Per consumer unit we need two of these, 100,000 a year: one bar joins all neutral wires, the other all earths.

Each takes at least 10 branch wires up to 16 mm² (5.3 mm across) and a stranded feed up to 50 mm² (9.1 across), which may come from the left or the right. The full 125 A can run along the bar. Wires enter square to its length; the electrician clamps them with a screwdriver from the front, using bought M4 screws (heads 8) and M6 screws (heads 12).

The bar lies in an insulating channel 140.5 x 10.25 with a rim 1.2 high, and one 3.5 mm screw, head 6.6, holds it down through its middle. Measured from that middle, the feeds' wall entries span 42 to 68 mm on either side. There is 40 mm of height for the bar and its screws when backed out.

Fourteen cross holes and as many threads call for a free-cutting metal that conducts well: drawn brass C360, sawn to 140 x 10 x 16, drilled, tapped and nickel-plated.

The feed hole sets the height: 1.75 of brass below, 9.5 for the wire and 4.75 of M6 thread above make 16. The feed holes sit at ±62, in line with the entries and outside all the branches, so the full current never has to pass a feed hole.

Twelve 5.5 mm branch holes, six on each side of the middle, stand 8.5 apart, which just clears the 8 mm heads. At a branch the section is 10 x (16 − 5.5) − 4 x 4.75 = 86 mm², so 125 A gives 1.45 A/mm².

Wire holes are countersunk 0.4 on both sides to lead the strands in, and their lower edges stay above the channel's rim. A plain 3.9 hole in the middle takes the fixing screw.

The part in FreeCAD (millimetres):

```python
"""Terminal bar."""

import FreeCAD as App
import Part
from FreeCAD import Vector

BAR_L = 140
BAR_W = 10
BAR_H = 16
BAR_HOLE = 3.9
LEAD_IN = 0.4
FEED_X = 62
FEED_D = 9.5
FEED_Z = 6.5
FEED_M = 6
WAY_D = 5.5
WAY_Z = 8.5
WAY_M = 4
WAYS, WAY_STEP = 6, 8.5  # on each side of the fixing screw
WAYS_X = [side * (k + 1) * WAY_STEP for side in (-1, 1) for k in range(WAYS)]
FEEDS_X = [-FEED_X, FEED_X]
ACROSS = Vector(0, 1, 0)

# Fourteen ways, each a wire hole across and a tapped hole down into it; the feeds lie at the ends,
# so that the current passes only branch holes, with 86 mm2 of brass round each
bar = Part.makeBox(BAR_L, BAR_W, BAR_H, Vector(-BAR_L / 2, -BAR_W / 2, 0))
holes = [Part.makeCylinder(BAR_HOLE / 2, BAR_H)]
for places, d, z, thread in ((WAYS_X, WAY_D, WAY_Z, WAY_M), (FEEDS_X, FEED_D, FEED_Z, FEED_M)):
    r = d / 2
    for x in places:
        holes += [
            Part.makeCylinder(r, BAR_W, Vector(x, -BAR_W / 2, z), ACROSS),
            Part.makeCone(r + LEAD_IN, r, LEAD_IN, Vector(x, -BAR_W / 2, z), ACROSS),
            Part.makeCone(r, r + LEAD_IN, LEAD_IN, Vector(x, BAR_W / 2 - LEAD_IN, z), ACROSS),
            Part.makeCylinder(thread / 2, BAR_H - z, Vector(x, 0, z)),
        ]

result = bar.cut(holes).removeSplitter()
Part.show(result)
```
